- This pin hangs a log grapple's swinging link from the tip of its boom.
- Datum: the middle of the boom's boss. The boss is 126 mm long, with a 35 mm bore bush, 35 mm long, at each end.
- The link's two ears have 35 mm bores. Their inner faces are 127 mm apart, their outer faces 174 mm.
- A 6 mm plate fixed on the right ear stops the pin from turning. Its hole is 46.5 mm round, with a flat 18.25 mm from the axis.
- Load: 22.5 kN across the pin, jolts included, while 11 kN pulls sideways, along the pin, 260 mm below it. The boss swings on it.
- Grease must reach both bushes from the right. The grease point must not be knocked off by branches.
- The ears must not be squeezed together.
- Needed: 150 a year.

The side pull's 11 kN × 260 mm, over the ears' 150 mm, adds 19 kN to one ear's 11 kN. It acts about 30 mm from the middle of the bush: 30 kN × 30 mm / 4190 mm³ = 215 MPa on a 34.95 mm pin. I take 42CrMo4, turned, hardened against wear, ground and phosphated.

The head is 46 mm across and 10 mm high, with a flat at 18 mm that fits the locking plate. The shank is 174.3 mm long, 0.3 mm more than the ears. A washer and an M24 × 2 lock nut therefore tighten against the pin's shoulder and leave the ears free.

The grease nipple sits in a well, 20 mm wide and 11 mm deep, below the head's face. From there a 7 mm drilling leads to a 4 mm cross hole, 62 mm under the head. That is 25 mm from the boss's middle, in the gap between the bushes, so grease reaches both.

The model, in CadQuery:

```python
"""Upper link pin."""

import cadquery as cq

EAR_OUT = 87
PIN_PLAY, END_PLAY, GREASE_D, WELL_D, WELL_DEEP = 0.05, 0.3, 4, 20, 11
NIPPLE_D = 8
NIPPLE_DRILL = 7
NIPPLE_TAP = 8
UPPER_PIN = dict(bore=35, grip=2 * EAR_OUT + END_PLAY, head=46, high=10, flat=18, thread=24, pitch=2, tail=36, outlet=62)


def turned(profile):
    """A round piece from its half section (radius, z)."""
    return cq.Workplane("XZ").polyline(profile).close().revolve(360, (0, 0, 0), (0, 1, 0))


def thread_root(thread, pitch):
    return thread / 2 - 0.7 * pitch


def headed_pin_profile(bore, grip, head, high, thread, pitch, tail, **_):
    """The head bears at z = 0; the thread runs out under the washer."""
    r, root, end = (bore - PIN_PLAY) / 2, thread_root(thread, pitch), -grip - tail
    return [(0, end), (root, end), (thread / 2, end + 0.7 * pitch), (thread / 2, -grip), (r - 0.5, -grip), (r, -grip + 1.5),
            (r, 0), (head / 2, 0), (head / 2, high - 1), (head / 2 - 1, high), (0, high)]


def well_d(pin):
    return min(WELL_D, pin["bore"] - 9)


pin = UPPER_PIN

seat = pin["high"] - WELL_DEEP
drill_end = -pin["outlet"] - GREASE_D

flat = (
    cq.Workplane("XY")
    .box(pin["head"], pin["head"], pin["high"], centered=(True, False, False))
    .translate((0, pin["flat"], 0))
)

# grease way
grease_way = turned([
    (0, pin["high"]), (well_d(pin) / 2, pin["high"]), (well_d(pin) / 2, seat),
    (NIPPLE_D / 2, seat), (NIPPLE_D / 2, seat - NIPPLE_TAP),
    (NIPPLE_DRILL / 2, seat - NIPPLE_TAP), (NIPPLE_DRILL / 2, drill_end), (0, drill_end),
])
outlet = (
    cq.Workplane("YZ", origin=(0, 0, -pin["outlet"]))
    .circle(GREASE_D / 2)
    .extrude(pin["bore"], both=True)
)

result = turned(headed_pin_profile(**pin)).cut(flat).cut(grease_way).cut(outlet)
```
